This nozzle stands still in the middle of a hollow spindle that turns round it at 3300 rpm. It sends rinse water, then 6 L/min of nitrogen, up against the back of the substrate.

Heights are from the top of the fixed stainless supply tube, 8 outside and 5 inside, which your part continues:
- spindle passage: 11 bore up to 9
- ball bearing in the spindle: bore 10, from 11 to 16
- shaft seal: for a 10 shaft, 22 outside, from 34 to 41, flush with the spindle's end
- lowest substrate: underside at 45.4

Tube and nozzle go in together from above. The chuck, with a 26 bore, must lift off over them. Keep the rinse that falls back away from the seal. DI water and developer; 20 a year.

The nozzle is also a shaft: a 9.98 journal runs from 8 to 42, through bearing and seal in one diameter. It is butt-welded to the tube, and since it is wider than the tube's 8 mm, a neat weld bead still passes through the bearing.

At the top a brim of 25 covers the 22 seal and sheds falling water outside it. It stands 1 mm over the turning spindle, and leaves 0.5 mm a side when the chuck lifts off. Its top slopes outward. The tip ends at 44, which is 1.4 mm under the lowest substrate.

The 5 mm passage narrows to 2 mm for the last stretch. There 6 L/min of nitrogen leaves at about 32 m/s.

I choose 316L, which welds well and stands the liquids. It is turned and drilled from the weld end, parted off, finished in a collet, and passivated after welding.

CAD program (FreeCAD, mm):

```python
"""Backside nozzle. Butt-welded to its tube. Its journal is wider than the weld's bead, its brim sheds the rinse outside the seal, and the chuck lifts off over it."""

import FreeCAD as App
import Part
from FreeCAD import Vector

CHUCK_PILOT = 26
NOSE_BEARING = (10, 19, 5, 12.9)
BACKSIDE_TUBE = (8, 5)
BACKSIDE_HEAD = 44
BACKSIDE_BRIM = CHUCK_PILOT - 1
SLIP = 0.04  # play of a pilot or socket


def turned(*points):
    """A half section (radius, height) turned about z."""
    outline = [Vector(radius, 0, height) for radius, height in points]
    face = Part.Face(Part.makePolygon(outline + outline[:1]))
    return face.revolve(Vector(0, 0, 0), Vector(0, 0, 1), 360)


outside, inside, brim, top = BACKSIDE_TUBE[0] / 2, BACKSIDE_TUBE[1] / 2, BACKSIDE_BRIM / 2, BACKSIDE_HEAD
journal = (NOSE_BEARING[0] - SLIP / 2) / 2

result = turned((inside, 0), (outside, 0), (outside, 5), (journal, 8), (journal, top - 2), (brim, top - 2), (brim, top - 1), (3, top), (1, top), (1, top - 3.45), (inside, top - 4))
Part.show(result)
```
